- Shields the gap where a fixed aluminium sleeve comes out through a plastic housing on a facade cleaning robot.
- Sleeve: 33 mm outside, plain for 55 mm from its shoulder.
- Housing: a 34 mm hole round the sleeve. Its outer face is 16.4 mm from the same shoulder.
- The shield goes on over the sleeve's free end after the housing is fitted.
- It carries no load, but sees rain, wash water and the odd knock.
- It is in plain view.
- 120 a year.

The housing needs 0.5 mm all round the sleeve to go on, and that gap faces the spray. A ring on the sleeve, just outside the housing, covers it without touching the plastic.

The ring is 38 mm across, so it overlaps the 34 mm hole by 2 mm all round. It sits 17 mm from the shoulder, about 0.6 mm off the housing's face. It is a splash shield, not a seal.

A bore of 33.04 mm leaves 0.02 mm a side for retaining compound, and its 6 mm length gives the bond enough area for a part without load. A screw would need more wall than the ring has.

It is turned from tube and parted off, then anodised blue. The outer edges have a 1 mm chamfer, and the bore has 0.5 mm lead-ins.

CAD program (CadQuery, mm):

```python
"""Sleeve ring."""

import cadquery as cq

LEAD = 0.5  # lead-in chamfer
BOND = 0.02  # gap a side for retaining compound
UPPER_SLEEVE_D = 33
SLEEVE_RING = (38, 6)


def make_sleeve_ring():
    return (
        cq.Workplane("XY")
        .circle(SLEEVE_RING[0] / 2)
        .extrude(SLEEVE_RING[1])
        .edges("%CIRCLE")
        .chamfer(1)
        .faces(">Z")
        .workplane()
        .hole(UPPER_SLEEVE_D + 2 * BOND)
        .edges("%CIRCLE")
        .edges(cq.selectors.RadiusNthSelector(0))
        .chamfer(LEAD)
    )


result = make_sleeve_ring()
```
